Design the rim of a robot car's drive wheel. It is in full view, and it should look like a sports car's wheel.

Axial sizes run outward from the wheel's inner face. The tyre is a hollow rubber shell, 66 mm across and 27 mm wide. Its two beads have a free bore of 46.6 mm, and their outer faces are 24 mm apart, centred in the width. It must go on by hand and stay on.

The drive comes in from behind on a tapered hexagon, 12.06 mm across flats at its end and growing by 0.5 degrees a side toward the motor. That end should stop 11.5 mm from the inner face. A 2.2 mm screw with a 6 mm washer, driven from outside, pulls the rim onto it.

Stall torque is 0.08 N m, and a hand may push the tread sideways with 10 N. Yearly need: 4,000.

I mould the rim in ABS and paint it metallic blue.

The tyre's seat is 48.6 mm across, so the beads stretch by 4 % and grip. Flanges of 51 mm, each 1.5 mm thick, hold them in. That seat is an undercut, so two slides form it. The mould's halves part along the backs of the spokes.

Twelve spokes run almost level from the lip, then dive at 45 degrees to a hub that lies 12 mm deep in the wheel. With draft they are 2.1 to 2.5 mm wide. The side push gives 330 N mm besides its own 10 N, so the worst spoke carries 2 x 330 / (12 x 23) + 10 / 12 = 3.2 N. Over 14 mm that is about 17 MPa in the sloping part, and ABS yields at about 40.

The hub's pocket is 12 mm across flats at its floor and has the hexagon's taper, so the screw wedges it. A 2.2 mm web lies between pocket and washer.

CAD program (FreeCAD, mm):

```python
"""Rim."""

import math

import FreeCAD as App
import Part
from FreeCAD import Vector

DRAFT = 1
TYRE_W = 27
RIM_D, RIM_SEAT, RIM_WALL, FLANGE_T = 51, 48.6, 1.7, 1.5
SPOKES, SPOKE_W, SPOKE_DEPTH, SPOKE_KNEE_R = 12, 2.8, 3.6, 6
SPOKE_FRONT = [(5, 14.2), (15, 24.2), (23.2, 25.2)]  # radius and height at hub, knee and barrel
HUB_D, HUB_BACK, HUB_FLOOR, HUB_FACE = 16.8, 6.5, 11.5, 13.7
HEX_AF = 12  # the 12 mm wheel hexagon of model cars
WHEEL_HOLE = 2.6

ORIGIN, AXIS = Vector(0, 0, 0), Vector(0, 0, 1)


def spoke_back():
    return [(r, z - SPOKE_DEPTH) for r, z in SPOKE_FRONT]


def turned(points):
    """Solid of revolution from (radius, height) points."""
    wire = Part.makePolygon([Vector(r, 0, z) for r, z in points + points[:1]])
    return Part.Face(wire).revolve(ORIGIN, AXIS, 360)


def hexagon(across_flats, z):
    r = across_flats / 2 / math.cos(math.radians(30))
    corners = [Vector(r * math.cos(math.radians(a)), r * math.sin(math.radians(a)), z) for a in range(0, 360, 60)]
    return Part.makePolygon(corners + corners[:1])


lip, seat = RIM_D / 2, RIM_SEAT / 2
bore, step = seat - RIM_WALL, spoke_back()[-1][1] - 0.1

# the fin starts inside the hub, where neighbouring spokes are clear of each other
fin_start = 5.5
foot = SPOKE_W / 2
crest = foot - (TYRE_W - HUB_BACK) * math.tan(math.radians(DRAFT))
fin = Part.Face(Part.makePolygon([
    Vector(fin_start, -foot, HUB_BACK), Vector(fin_start, foot, HUB_BACK),
    Vector(fin_start, crest, TYRE_W), Vector(fin_start, -crest, TYRE_W),
    Vector(fin_start, -foot, HUB_BACK),
])).extrude(Vector(lip - fin_start, 0, 0))

# spoke section, with the front knee rounded
front = [Vector(r, 0, z) for r, z in SPOKE_FRONT]
back = [Vector(r, 0, z) for r, z in spoke_back()]
knee = front[1]
to_hub = (front[0] - knee).normalize()
to_barrel = (front[2] - knee).normalize()
half_turn = (math.pi - to_hub.getAngle(to_barrel)) / 2
tangent = SPOKE_KNEE_R * math.tan(half_turn)
arc_start = knee + to_barrel * tangent
arc_mid = knee + (to_hub + to_barrel).normalize() * (SPOKE_KNEE_R / math.cos(half_turn) - SPOKE_KNEE_R)
arc_end = knee + to_hub * tangent
outline = Part.makePolygon([arc_end, front[0]] + back + [front[2], arc_start])
section = Part.Face(Part.Wire(outline.Edges + [Part.Arc(arc_start, arc_mid, arc_end).toShape()]))
sector = section.rotated(ORIGIN, AXIS, -45).revolve(ORIGIN, AXIS, 90)
spoke = fin.common(sector)
spokes = [spoke.rotated(ORIGIN, AXIS, i * 360 / SPOKES) for i in range(SPOKES)]

# two flanges keep the tyre's beads
edge = 0.4  # chamfer on the front corners
slant = edge / math.hypot(0.1, 2)
barrel = turned([
    (bore + 0.3, 0), (lip, 0), (lip, FLANGE_T - 0.1), (seat, FLANGE_T),
    (seat, TYRE_W - FLANGE_T), (lip, TYRE_W - FLANGE_T + 0.1),
    (lip, TYRE_W - edge), (lip - edge, TYRE_W),
    (bore + 0.1 + edge, TYRE_W), (bore + 0.1 - 0.1 * slant, TYRE_W - 2 * slant),
    (bore, TYRE_W - 2), (bore - 0.8, TYRE_W - 2.4), (bore - 0.9, step), (bore, step - 1.5),
])

# hub, dished for the screw's washer
hub = turned([
    (WHEEL_HOLE / 2, HUB_BACK), (HUB_D / 2 - 0.1, HUB_BACK), (HUB_D / 2, HUB_FACE + 0.4),
    (HUB_D / 2 - 1.2, HUB_FACE + 1.3), (5, HUB_FACE + 1.3),
    (4, HUB_FACE), (WHEEL_HOLE / 2, HUB_FACE),
])
rim = hub.multiFuse([barrel] + spokes)

hex_growth = 2 * (HUB_FLOOR - HUB_BACK) * math.tan(math.radians(DRAFT / 2))
pocket = Part.makeLoft([hexagon(HEX_AF, HUB_FLOOR), hexagon(HEX_AF + hex_growth, HUB_BACK)], True, True)
rim = rim.cut(pocket)
mouth = [e for e in rim.Edges
         if e.Length < HEX_AF and all(abs(v.Z - HUB_BACK) < 0.01 for v in e.Vertexes)]
rim = rim.makeChamfer(0.3, mouth)

result = rim
Part.show(result)
```
